Two 500 kcmil cables leave each pole of our 600 A switch unit, 300 A in each. We need the connector that takes both. Three sit on the poles and a fourth on the earthed box wall, which makes 2,000 a year.

Datum: the centre of the fixing hole, on the face the connector sits on, with x toward the fuse.

On a pole that face is a copper bar 50 mm wide, ending at x = -54, with a 13.5 mm hole for an M12 bolt. An 8 mm pin stands 6 mm out of it at x = -37, for keeping the connector from turning. The earthed wall has the same hole but no pin.

The cables arrive from negative x. Bare, each is about 20.7 mm across. The fitter works from above, with hand tools. The fuse begins at x = 32, and barriers stand at y = -47.5 and 89.5. Indoors, 40 °C.

The fitter needs to clamp bare cable ends without a crimping press, so each cable goes into a port under a set screw. An L-shaped aluminium extrusion, sawn to 60 mm, gives the block and its fixing tang together. It is then drilled and tapped, and tinned so that it can sit against copper.

Two 22 mm ports at 30 mm pitch take the 20.7 mm strands and leave an 8 mm web between them. They run right through the 34 mm block, so the fitter can see that the cable is home. Above each port 20 mm of metal holds the thread of an M20 screw.

The tang is 12 mm thick with a 13 mm hole. It ends at x = 18, well short of the fuse.

Turning the M20 screws would swing the block round its single M12 bolt. A blind hole in the underside, 8.5 mm across and 7 deep, drops over the 8 mm pin and stops that. On the earthed wall it stays empty.

The model, in CadQuery:

```python
"""Lug. Two ports for cables to 500 kcmil."""

import cadquery as cq

COPPER = 6
DOWEL = 8
DOWEL_L = 12
LUG_W = 60
LUG_TANG = 12
LUG_H = 56
LUG_BACK = -54
LUG_BODY = 34
LUG_HOLE, LUG_PORT, LUG_PORT_Z, LUG_YS, LUG_SCREW_X = 13, 22, 25, (-15, 15), LUG_BACK + LUG_BODY / 2  # tang: lug M12
LUG_KEY, LUG_KEY_DEEP = DOWEL + 0.5, DOWEL_L - COPPER + 1


def blind_hole(x, d, depth):
    """A drilled hole with its conical end, up from the underside."""
    return (
        cq.Workplane("XZ", origin=(x, 0, 0))
        .polyline([(0, 0), (d / 2, 0), (d / 2, depth), (0, depth + 0.3 * d)])
        .close()
        .revolve(360, (0, 0), (0, 1))
    )


LUG_SECTION = [(LUG_BACK, 0), (18, 0), (18, LUG_TANG), (LUG_BACK + LUG_BODY, LUG_TANG), (LUG_BACK + LUG_BODY, LUG_H), (LUG_BACK, LUG_H)]

lug = (
    cq.Workplane("XZ")
    .polyline(LUG_SECTION)
    .close()
    .extrude(LUG_W / 2, both=True)
    .copyWorkplane(cq.Workplane("YZ"))
    .pushPoints([(y, LUG_PORT_Z) for y in LUG_YS])
    .circle(LUG_PORT / 2)
    .cutBlind(LUG_BACK)
    .copyWorkplane(cq.Workplane("XY", origin=(0, 0, LUG_H)))
    .pushPoints([(LUG_SCREW_X, y) for y in LUG_YS])
    .hole(20, LUG_H - LUG_PORT_Z)
    .copyWorkplane(cq.Workplane("XY", origin=(0, 0, LUG_TANG)))
    .pushPoints([(0, 0)])
    .hole(LUG_HOLE, LUG_TANG)
    .cut(blind_hole(LUG_SCREW_X, LUG_KEY, LUG_KEY_DEEP))
)

result = lug
```
